- A straight side member in the landing leg of a rocket, with a ball-jointed eye at each end.
- Eye centres: 1,736 mm apart. At each end the eye and its 6061 end plug take up 70 mm; the plug is turned to suit this part.
- Push: 3.1 kN when a foot drags across the pad. Pull: 8.6 kN in the same landing.
- No bending, since both ends swivel.
- One end is near a liquid-oxygen tank, at about −150 °C; the other stands by the pad.
- It flies, so mass counts.
- Six a year.

Between the plugs remain 1,736 − 2 × 70 = 1,596 mm, and a plain tube fills that best. It is long and thin, so buckling decides its size and not strength.

With swivelling ends, a 31.75 × 1.6 mm aluminium tube buckles at π² × 69,000 × 17,270 / 1,736² = 3.9 kN, a quarter above the 3.1 kN push. A 25.4 mm tube of the same wall would give way at 1.9 kN.

In tension the section of 152 mm² carries 8,600 / 152 = 57 MPa. That matters at the ends, where the plugs are welded in and 6061 keeps only about 100 MPa.

Each brace weighs 0.65 kg. The ends are sawn square; everything else is in the plugs.

The model, in CadQuery:

```python
"""Brace."""

import cadquery as cq

LOX_Z = 1450
BRACE_LUG_DIP = 48
BRACE_LUG_R = 442
BRACE_LUG_PITCH = 32
CLEVIS_GAP = 18.1
FOOT = cq.Vector(1530, 0, 59)
FOOT_WEB = 16
BRACE_D = 31.75
BRACE_WALL = 1.6
PLUG_L = 42
EYE_REACH = 28

BRACE_LUG = cq.Location((0, 0, LOX_Z), (0, 1, 0), BRACE_LUG_DIP)
NODE_BALL = BRACE_LUG * cq.Location((BRACE_LUG_R, BRACE_LUG_PITCH, 0))
FOOT_BALL = FOOT + cq.Vector(0, -(FOOT_WEB + CLEVIS_GAP) / 2, 0)
BRACE_END = cq.Location((0, 0, 0), (0, 0, 1), -60) * NODE_BALL
BRACE_SPAN = (cq.Vector(*BRACE_END.toTuple()[0]) - FOOT_BALL).Length
BRACE_L = BRACE_SPAN - 2 * (EYE_REACH + PLUG_L)

result = (
    cq.Workplane("XY")
    .circle(BRACE_D / 2)
    .circle(BRACE_D / 2 - BRACE_WALL)
    .extrude(BRACE_L)
)
```
